- Closes the open upper corner of a bench's sheet-steel front panel, at the left and at the right end.
- Origin: the panel's outer top corner, where its end face, top face and the bench's front plane meet. The panel stands 26 mm forward of that plane.
- The sheet is 1.5 mm thick. Its end and top are each rolled to an outside radius of 19.5 mm.
- Both rolled edges stop 21.5 mm short of the corner, and the gap between them is to be filled flush.
- Behind each edge the space is free for at least 12 mm.
- No load but a knock from a knee or a trolley. Wiped with disinfectant.
- It must match the panel's colour.
- 80 needed a year.

Two rolled edges meet here in a double curve, which folded sheet cannot follow. At 80 a year a press tool or a mould is out, so the corner is sintered in PA12 and painted with the panel's colour.

The visible body fills 21.5 x 26 x 21.5 mm, with 19.5 mm radii that run on from the sheet's. Two tongues, each 10 mm long, reach behind the panel's edges. They follow its inner surface at 0.1 mm, with the same 18 mm inside radius, so they set the corner flush and give the glue its area.

The shape is the same along the top as down the end. Turned by a quarter, one piece therefore serves both corners. It is solid: at this size a hollow would save little powder and would weaken it against knocks.

The model, in CadQuery:

```python
"""Panel corner. Closes the panel's upper corner. The panel's outer top corner, in the bench's front plane, is at the origin. Drawn as it sits at the left end; the same piece serves both ends."""

import cadquery as cq

PANEL_T = 1.5
PANEL_DEPTH = 26
PANEL_R = 18
PANEL_BEND = PANEL_R + PANEL_T


def block(xs, ys, zs):
    return cq.Workplane(origin=(xs[0], ys[0], zs[0])).box(
        xs[1] - xs[0], ys[1] - ys[0], zs[1] - zs[0], centered=False
    )


inset = PANEL_BEND + 2
wall = PANEL_T + 0.1

corner = (
    block((0, 3 * inset), (-PANEL_DEPTH, 2 * inset), (-3 * inset, 0))
    .edges("(<X and <Y) or (<X and >Z) or (<Y and >Z)")
    .fillet(PANEL_BEND)
    .intersect(block((0, inset), (-PANEL_DEPTH, 0), (-inset, 0)))
)

# The tongues that slide into the panels, one down and one along
lower_tongue = (
    block((wall, inset), (wall - PANEL_DEPTH, 0), (-inset - 10, -inset))
    .edges("<X and <Y")
    .fillet(PANEL_R)
)
side_tongue = (
    block((inset, inset + 10), (wall - PANEL_DEPTH, 0), (-inset, -wall))
    .edges("<Y and >Z")
    .fillet(PANEL_R)
)

result = corner.union(lower_tongue).union(side_tongue)
```
